Two covers, side by side, close the back of a robot's head. They're fitted facing backward.

- Each hangs on two studs that point backward: 4.9 mm across, 1.8 long, 8 mm apart in a level row.
- The head's flat back goes on for 13 mm above this row and 12 mm below it. The cover should start about 4 mm below the row and reach past the top of the flat.
- The two covers' centres are 16 mm apart.
- It should look rounded, with some relief, and stand out less than 10 mm.
- It must press on and pull off by hand.
- Indoor toy; 120,000 covers a year.

On the 8 mm pitch this becomes a piece of two by three studs, 15.8 x 23.8 mm. Only its lowest row is used; above it the walls lie against the head's back, which stops the cover from rocking.

The face is a shallow arc, 2.6 mm thick at the lower edge, 5.6 in the middle and 3.2 at the top. The lower edge is the tight spot. Under the 1.3 mm wall, about 2.0 mm is left at the studs' outer side, just enough for their 1.8 mm. A thinner edge would hold the cover off.

For relief, a band 0.8 mm high runs along the middle. Its sides slope at 45 degrees, so it leaves the mould freely.

Inside, the walls and the lower of two tubes grip the studs by 0.04 mm; the upper tube meets no stud. It is ABS from a two-plate mould, parted at the foot, with the core forming the underside.

CAD program (build123d, mm):

```python
"""Rear slope. A band with bevelled sides stands out along its middle.
The origin is the middle of the foot; on the head z points backward and y up, and the studs' row lies at y = -8."""

import math
from build123d import *

GRID = 8  # holes and studs of the common pin-and-beam system
PLAY = 0.1  # off each face
DRAFT, DRUM_DRAFT = 0.6, 1.3
GRIP = 0.04  # interference of pins, axles and studs; the system's moulds must hold these sizes to 0.01
BRICK = 9.6
PLATE = 3.2
STUD_D = 4.9
X = Vector(1, 0, 0)
Z = Vector(0, 0, 1)


def lean(depth, radius=0):
    """What the draft takes off over that depth; a wide drum has more."""
    return depth * math.tan(math.radians(DRUM_DRAFT if radius > 6 else DRAFT))


def at(origin, z=Z, x=X):
    """A place, by where a piece's own z and x point."""
    return Location(Plane(origin, x_dir=x, z_dir=z))


def turned(*profile):
    """A solid of revolution about z, from (radius, z) corners."""
    with BuildPart() as part:
        with BuildSketch(Plane.XZ):
            Polygon(*profile, align=None)
        revolve(axis=Axis.Z)
    return part.part


def raised(sketch, height):
    """A sketch drawn up from z = 0 with draft."""
    with BuildPart() as part:
        extrude(sketch, amount=height, taper=DRAFT)
    return part.part


def peg(radius, height, top=None):
    """A round boss on z = 0 with draft."""
    return turned((0, 0), (radius, 0), (top or radius - lean(height, radius), height), (0, height))


def oblong(length, width, radius=0):
    with BuildSketch() as sketch:
        RectangleRounded(length, width, radius) if radius else Rectangle(length, width)
    return sketch.sketch


def stand(solid, *places):
    """Copies of a feature."""
    return [(place if isinstance(place, Location) else Pos(*place)) * solid for place in places]


def grid_of(nx, ny):
    return [((i - (nx - 1) / 2) * GRID, (j - (ny - 1) / 2) * GRID) for i in range(nx) for j in range(ny)]


def brick_body(nx, ny, height):
    return raised(oblong(nx * GRID - 2 * PLAY, ny * GRID - 2 * PLAY), height)


def underside(nx, ny, depth):
    """The room under a brick: its walls and its tubes, or pins, grip the studs."""
    reach = STUD_D - GRIP
    with BuildPart() as part:
        add(raised(oblong((nx - 1) * GRID + reach, (ny - 1) * GRID + reach), depth))
        if min(nx, ny) > 1:
            r = GRID / math.sqrt(2) - reach / 2
            tube = turned((2.28, 0), (r, 0), (r + lean(depth), depth), (2.28 - lean(depth), depth))
            add(stand(tube, *grid_of(nx - 1, ny - 1)), mode=Mode.SUBTRACT)
        elif nx > 1:
            r = GRID / 2 - reach / 2
            add(stand(peg(r, depth, r + lean(depth)), *grid_of(nx - 1, 1)), mode=Mode.SUBTRACT)
            if depth > PLATE:  # ribs tie the pins to the walls
                rib = raised(oblong(1.2 + 2 * lean(depth), GRID), depth)
                add(stand(rib, *[at((x, y, depth), -Z) for x, y in grid_of(nx - 1, 1)]), mode=Mode.SUBTRACT)
    return part.part


def slope(nx, ny, curve, shift):
    """A brick whose top is the curve, three (y, z) points from -y to +y, and level ahead of it, toward -y."""
    def under(dy, dz):
        with BuildPart() as prism:
            with BuildSketch(Plane.YZ):
                with BuildLine():
                    ThreePointArc(*curve)
                    Polyline(curve[2], (curve[2][0], -5), (-5 * GRID, -5), (-5 * GRID, curve[0][1]), curve[0])
                make_face()
            extrude(amount=nx * GRID, both=True)
        return Pos(0, dy, dz) * prism.part

    height = max(z for y, z in curve) + 1
    with BuildPart() as part:
        add(brick_body(nx, ny, height) & under(0, 0))
        add(underside(nx, ny, height) & under(shift, -1.3), mode=Mode.SUBTRACT)
    return part.part


curve = [(-12, 2.6), (0, 5.6), (12, 3.2)]
arc = Edge.make_three_point_arc(*[(0, y, z) for y, z in curve])
with BuildPart() as part:
    add(slope(2, 3, curve, 0))
    with BuildSketch(Plane(arc @ 0.5, X, -(arc % 0.5))):
        with Locations((0, 0.2)):
            Trapezoid(12.4, 1.2, 45)
    revolve(axis=Axis(arc.arc_center, X))
    add(brick_body(2, 3, BRICK), mode=Mode.INTERSECT)

result = part.part
```
